Six of these go on the back of each hood, three up each side, so 9,000 a year. They space the hood off the house wall and reinforce the places where it hooks onto 1/4 in lag screws.

Take the hood's centre line and the screw's level as datum. The screw stands at 406.4; some walls need one at 355.6 instead. Allow about 16 mm of sideways error at either. At 406.4 the hood must go on over a screw already in the wall, whose head is 12.8 mm across corners.

The pad lies on the rear panel's outer face. A cover plate ends at 324, a side flange begins at 441.2, and a folded strip begins 17.2 above the screw. Fastener heads nearby stand 3.41 mm off the panel, and the pad has to reach at least that far.

With the hood at four times its weight, a top screw takes 950 N down and about 1,080 N outward. Rain runs behind it.

Thickness comes from the fastener heads. At 3.42 mm the pad is level with them, with practically nothing to spare. In bearing it has plenty: 950 / (6.35 × 3.42) = 44 N/mm².

It is a flat laser-cut plate of 304, 114 × 48 mm, which fills the width between cover plate and side flange. Its top edge is 16.5 mm above the screw line, just under the folded strip. Being flat, it can be spot welded to the panel.

Two slots, 40 × 7 mm, lie on the screw line at 406.4 and 355.6. Each lets the screw sit up to 16.5 mm to either side. Below the outer one a 15 mm hole, centred 14 mm down, admits the screw head, and a 7 mm neck leads up to the slot. The hood goes on over the head and drops 14 mm. About 13 mm of metal remains above the slots to carry the load.

The part in FreeCAD (millimetres):

```python
"""Wall pad."""

import FreeCAD as App
import Part
from FreeCAD import Vector

GAP = 0.3
WIDTH = 914.4
FLANGE = 16
WALL_HOLE, KEYHOLE_D, KEYHOLE_DROP, STUD_PITCH = 7, 15, 14, 406.4
WALL_SLOT, WALL_PITCH = (40, WALL_HOLE), STUD_PITCH / 8
PAD_T, PAD_W, PAD_H, PAD_TOP = 3.42, 114, 48, 16.5
PAD_X = WIDTH / 2 - FLANGE - GAP


def slot(x, length, width):
    """A slot along X, centred on (x, 0)."""
    r = width / 2
    c = length / 2 - r
    a, b = Vector(x - c, -r, -PAD_T), Vector(x + c, -r, -PAD_T)
    d, e = Vector(x + c, r, -PAD_T), Vector(x - c, r, -PAD_T)
    outline = Part.Wire([
        Part.LineSegment(a, b).toShape(),
        Part.Arc(b, Vector(x + c + r, 0, -PAD_T), d).toShape(),
        Part.LineSegment(d, e).toShape(),
        Part.Arc(e, Vector(x - c - r, 0, -PAD_T), a).toShape(),
    ])
    return Part.Face(outline).extrude(Vector(0, 0, 2 * PAD_T))


def hanger():
    """A keyhole whose head is a slot on the stud line, and a second slot further in."""
    head = Part.makeCylinder(KEYHOLE_D / 2, 2 * PAD_T, Vector(STUD_PITCH, -KEYHOLE_DROP, -PAD_T))
    neck = Part.makeBox(
        WALL_HOLE, KEYHOLE_DROP, 2 * PAD_T,
        Vector(STUD_PITCH - WALL_HOLE / 2, -KEYHOLE_DROP, -PAD_T),
    )
    return slot(STUD_PITCH, *WALL_SLOT).multiFuse(
        [slot(STUD_PITCH - WALL_PITCH, *WALL_SLOT), head, neck]
    )


pad = Part.makeBox(PAD_W, PAD_H, PAD_T, Vector(PAD_X - PAD_W, PAD_TOP - PAD_H, -PAD_T / 2))
corners = [e for e in pad.Edges if e.BoundBox.ZLength > PAD_T / 2]
pad = pad.makeFillet(2, corners)

result = pad.cut(hanger()).removeSplitter()
Part.show(result)
```
